A safety relay has to stand upright in a shallow electrics bay, off a vertical tray. Take the point midway between two M4 threads in the tray, 52 mm apart on a level line, as datum.

The relay clips on a 50 mm length of 35 × 7.5 mm top-hat rail that points straight out from the tray. The rail's mounting face lies 13 mm below the datum, and its two M4 screws are 21.5 and 46.5 mm from the tray. The relay is 100 mm across and fills the space from 11.5 to 56.5 mm off the tray, starting 3.5 mm above the rail's mounting face.

A contactor ends 22 mm below the datum, and the torso's shell is 63 mm from the tray at the nearest place. The relay weighs 350 g and is pushed on with about 50 N. We need 150 a year.

A level shelf and an upright leg are an angle, so I saw 70 mm off a 60 × 30 × 5 mm aluminium extrusion, drill and tap it in a jig, and tumble the edges.

The 60 mm shelf carries the whole rail and stays 3 mm clear of the shell. Its underside lies 18 mm below the datum, 4 mm above the contactor. The leg points up, into the gap between tray and relay. M4 cap heads on it end 9 mm from the tray, 2.5 mm short of the relay.

The 5 mm shelf gives the rail's M4 screws seven turns, so no nuts are needed in the 4 mm gap underneath. Pushing the relay on bends the shelf at the leg by 50 N × 29 mm. Over 70 × 5²/6 = 292 mm³ that is 5 MPa.

The model, in CadQuery:

```python
"""Relay bracket. An angle with its leg on the tray; its shelf carries the safety relay's rail.

The origin lies on the tray's face, 18 mm below the brief's datum; y points out from the tray and z up."""

import cadquery as cq

CLEARANCE = {2: 2.4, 3: 3.4, 4: 4.5, 5: 5.5, 6: 6.6, 8: 9, 12: 13.5}
BRACKET = (70, 60, 30, 5)
BRACKET_SCREWS = (-26, 26)
BRACKET_SCREW_Z = 18
HAT_RAIL_Y = 34
HAT_RAIL_SCREWS = (-12.5, 12.5)
HAT_RAIL_THREAD = 4


length, shelf, leg, wall = BRACKET
bracket = (
    cq.Workplane("YZ")
    .polyline([(0, 0), (shelf, 0), (shelf, wall), (wall, wall), (wall, leg), (0, leg)])
    .close()
    .extrude(length / 2, both=True)
    .copyWorkplane(cq.Workplane("XZ"))
    .pushPoints([(x, BRACKET_SCREW_Z) for x in BRACKET_SCREWS])
    .hole(CLEARANCE[4])
    .copyWorkplane(cq.Workplane("XY", origin=(0, 0, wall)))
    .pushPoints([(0, HAT_RAIL_Y + y) for y in HAT_RAIL_SCREWS])
    .hole(HAT_RAIL_THREAD)
)

result = bracket
```
